Webbing straps hold a soldier's boot to the metal sole of a leg exoskeleton. Each strap end needs an anchor that stands up beside the boot.

Datum: an M4 thread in the sole's flat top.

1. The webbing is 25 mm wide and 2 mm thick. It hangs upright at the toe and leans 25° forward at the instep, in both places with its outer face 10.5 mm outboard of the thread.
2. An M5 screw passes through the webbing 20 mm above the sole, into a loose threaded plate on the boot's side. The webbing is squeezed against this anchor.
3. Straps wear out and are changed with the anchor in place.
4. Worst pull: 115 N upward on one anchor, when the 2.3 kg below the knee is jerked at 5 g.
5. Dirt, damp boots and constant rubbing.

Forty are needed a year.

An L-shaped bracket does this with one bend: a foot on the sole and an upright for the webbing. I cut it from 3 mm stainless 304, which needs no coating that a boot could rub off.

The inside bend radius equals the sheet's thickness. The foot's flat part is 12 mm long and has a 4.5 mm hole, 4.5 mm from its end, so the M4 screw's head stays clear of the bend. The upright reaches 28 mm above the sole, with a 5.5 mm hole at 20 mm for the M5 screw.

The pull acts 9.5 mm from the M4 screw's axis: 115 N × 9.5 mm = 1.1 N·m. Across the hole the foot has 17.5 mm of width left, which gives about 40 MPa. 304 yields at about 205 MPa, so the foot is strong enough five times over.

The clip is 22 mm wide. Its corners have a 2 mm radius, and tumbling takes off the sharp edges that would cut webbing or boot.

CAD program (build123d, mm):

```python
"""Strap clip. The sole's top is z = 0 and y points outboard from the foot's free end; the M4 thread's axis is at x = 0, y = 4.5."""

import math
from build123d import *

CLEAR = {2: 2.4, 2.5: 2.9, 3: 3.4, 4: 4.5, 5: 5.5, 6: 6.6}
SHEET = 3.04
CLIP_T = SHEET
CLIP_FOOT = 12
CLIP_RISE = 22
CLIP_SCREW = 4.5
ANCHOR_Z = 20
X = Vector(1, 0, 0)
Z = Vector(0, 0, 1)
CUT = Mode.SUBTRACT


def outline(*corners):
    """A face through corners (x, y) or (x, y, radius)."""
    points, runs = [Vector(c[0], c[1]) for c in corners], []
    for k, (corner, p) in enumerate(zip(corners, points)):
        a, b = (points[k - 1] - p).normalized(), (points[(k + 1) % len(points)] - p).normalized()
        r, half = corner[2] if len(corner) > 2 else 0, math.radians(a.get_angle(b)) / 2
        runs.append([p + a * r / math.tan(half), p + (a + b).normalized() * (r / math.sin(half) - r), p + b * r / math.tan(half)] if r else [p])
    edges = []
    for run, following in zip(runs, runs[1:] + runs[:1]):
        if len(run) == 3:
            edges.append(Edge.make_three_point_arc(*run))
        if (following[0] - run[-1]).length > 1e-6:
            edges.append(Edge.make_line(run[-1], following[0]))
    face = Face(Wire(edges))
    return face if face.normal_at().Z > 0 else -face


def symmetric(*corners):
    """An outline from the corners of its right half."""
    return outline(*corners, *[(-c[0], *c[1:]) for c in reversed(corners)])


def circles(points, d, mode=CUT):
    with Locations(*points):
        Circle(d / 2, mode=mode)


def k_factor(radius, t):
    return 0.38 if radius <= t else 0.43 if radius <= 3 * t else 0.5


def allowance(angle, radius, t):
    return math.radians(abs(angle)) * (radius + k_factor(radius, t) * t)


def bend_end(bend, t):
    return bend[0] + allowance(*bend[1:], t)


def run(t, *steps):
    """Bends and flat length of a strip of straights and (angle, radius)."""
    bends, y = [], 0
    for step in steps:
        if isinstance(step, tuple):
            bends.append((y, *step))
        y += allowance(*step, t) if isinstance(step, tuple) else step
    return bends, y


def panel(bends, t):
    """Where the flat lies beyond these bends."""
    place = Location()
    for y, angle, radius in bends:
        z = t + radius if angle > 0 else -radius
        place *= Pos(0, y, z) * Rot(X=angle) * Pos(0, -y - allowance(angle, radius, t), -z)
    return place


def folded(flat, t, bends=()):
    with BuildPart() as blank:
        extrude(flat, t, dir=Z)
    if not bends:
        return blank.part
    with BuildPart() as sheet:
        start = -2000
        for k, bend in enumerate([*bends, (2000,)]):
            leg = Compound((blank.part & Solid.make_box(2000, bend[0] - start, 3 * t, Plane((-1000, start, -t)))).solids())
            place = panel(bends[:k], t)
            add(place * leg)
            if len(bend) > 1:
                y, angle, radius = bend
                hinge = Axis((0, y, t + radius), X) if angle > 0 else Axis((0, y, -radius), -X)
                for end in leg.faces().filter_by(Plane.XZ).filter_by_position(Axis.Y, y - 0.01, y + 0.01):
                    add(place * Solid.revolve(end, abs(angle), hinge))
                start = bend_end(bend, t)
    return sheet.part


CLIP_BENDS, CLIP_LENGTH = run(CLIP_T, CLIP_FOOT, (90, CLIP_T), CLIP_RISE)


def strap_clip_flat():
    with BuildSketch() as flat:
        add(symmetric((11, 0, 2), (11, CLIP_LENGTH, 2)))
        circles([(0, CLIP_SCREW)], CLEAR[4])
        circles([(0, CLIP_LENGTH - CLIP_RISE - 2 * CLIP_T + ANCHOR_Z)], CLEAR[5])
    return flat.sketch


result = folded(strap_clip_flat(), CLIP_T, CLIP_BENDS)
```
